Four cables, 9 to 12 mm thick, cross under the front of a rail cart and then enter conduits. A clamp block grips them, and it needs something to be screwed to.

Heights are from the deck's underside. The steel beam above has a flat lower flange at -180, 90 wide and 12 thick. Further back the cables must pass under cross beams whose undersides are at -200. The conduits' centres lie at -214. The clamp block is 120 long and 30 wide and presses the cables up against your piece. Two M6 screws, 50 either side of its middle, enter by 6.4.

The cables tug with up to 100 N when a drawer is pulled out. The frame is welded and painted. 60 a year.

Screwed straight to the beam, the clamp would hold the cables above the cross beams' underside, and they would have to dip sharply to pass. A drop piece is needed more than a strong one.

It is a 120 length of 30 square S235 bar, welded under the flange. Its lower face comes to -210. A 12 cable pressed against that lies with its centre near -216, within 2 of the conduits, so it runs almost straight in. The bar matches the clamp block's length and width, so every cable has a full face behind it.

The two M6 threads are 12 deep in holes drilled 16 deep. The screws need only 6.4, and 14 of solid steel stays above the holes. They are tapped after welding, so that heat and spatter can't spoil them.

The part in FreeCAD (millimetres):

```python
"""Cross cleat bar. The origin is the middle of its lower face, 210 below the deck's underside, and z points up."""

import FreeCAD as App
import Part
from FreeCAD import Vector

PITCH = {3: 0.5, 4: 0.7, 5: 0.8, 6: 1, 8: 1.25, 10: 1.5, 12: 1.75, 16: 2, 20: 2.5}
CLEAT_W = 30
CLEAT_SCREW = 6
CROSS_CLEAT_L = 120
CROSS_CLEAT_SCREWS = (-50, 50)
CROSS_CLEAT_TAP = 12
CROSS_CLEAT_DRILL = 16

bar = Part.makeBox(CROSS_CLEAT_L, CLEAT_W, CLEAT_W, Vector(-CROSS_CLEAT_L / 2, -CLEAT_W / 2, 0))
for x in CROSS_CLEAT_SCREWS:
    bar = bar.cut(Part.makeCylinder(CLEAT_SCREW / 2, CROSS_CLEAT_TAP, Vector(x, 0, 0)))
    bar = bar.cut(Part.makeCylinder((CLEAT_SCREW - PITCH[CLEAT_SCREW]) / 2, CROSS_CLEAT_DRILL, Vector(x, 0, 0)))

result = bar
Part.show(result)
```
